- This is the barrel of an outdoor drop-out fuse rated 15 kV. It holds two live brass ferrules apart and contains the gas of an 8 kA arc.
- Datum: the floor of the upper ferrule's socket. Distances run down the axis.
- Upper socket: 27.1 mm bore, 27.5 mm deep.
- Lower ferrule: 27.1 mm through bore, from 262 to 296 mm.
- Both ferrules have 3 mm cross holes, centred 13.5 mm from the axis: two on opposite sides at 15 mm, one at 278 mm.
- A cured fibre liner, 19.96 mm outside, lines the barrel from end to end. Gas leaves at the open bottom.
- A cable guide below reaches up to 307.8 mm.
- When the fuse drops open, a stop catches the lower ferrule 65 mm from the pivot with an estimated 1.7 kN, so 110 Nm of bending at most.
- Thirty years of sun, rain and sleet, -40 to +40 °C.
- 40,000 a year.

The barrel must insulate, hold gas pressure and survive the drop, so it is glass filament in epoxy. It is wound directly on the cured liner, which serves as the mandrel and is backed along its whole length.

The outside is 27 mm, which leaves 0.05 mm a side for adhesive in the ferrules. With a 20 mm bore the wall is 3.5 mm. At the lower ferrule's mouth the section modulus is about 1,350 mm³, so 110 Nm gives about 81 MPa, which is modest for glass-epoxy. The drop still needs a test.

Between the ferrules, 234.5 mm of insulation remains. The barrel is 305 mm long, which keeps its open end 2.8 mm clear of the cable guide.

Cross pins back up the adhesive. Each lies half in the barrel's surface, in a groove 1.5 mm deep, so 2 mm of wall remains and the bore stays whole. The grooves are drilled through the ferrules' own holes in the gluing jig, so they always line up. Paint shields the epoxy from the sun, but the glued ends stay bare.

The model, in build123d:

```python
"""Fuse tube, z upward from its open lower end. The brief's datum, the floor of the upper socket, is at z = TUBE_L."""

from build123d import *

ARM_Z = 27
TUBE_D = 27
TUBE_L = 305
TUBE_BORE = 20
CROSS_PIN_D = 3
CROSS_PIN_L = 24
LOWER_PINS, UPPER_PINS = [(-TUBE_D / 2, ARM_Z)], [(-TUBE_D / 2, 290), (TUBE_D / 2, 290)]
ON_FLOOR = (Align.CENTER, Align.CENTER, Align.MIN)


def across(places, diameter):
    """Cylinders along y, as long as a cross pin."""
    with BuildPart() as rods:
        with BuildSketch(Plane.XZ), Locations(*places):
            Circle(diameter / 2)
        extrude(amount=CROSS_PIN_L / 2, both=True)
    return rods.part


drilled = True

with BuildPart() as tube:
    Cylinder(TUBE_D / 2, TUBE_L, align=ON_FLOOR)
    Hole(TUBE_BORE / 2)
    if drilled:
        add(across(LOWER_PINS + UPPER_PINS, CROSS_PIN_D), mode=Mode.SUBTRACT)

result = tube.part
```
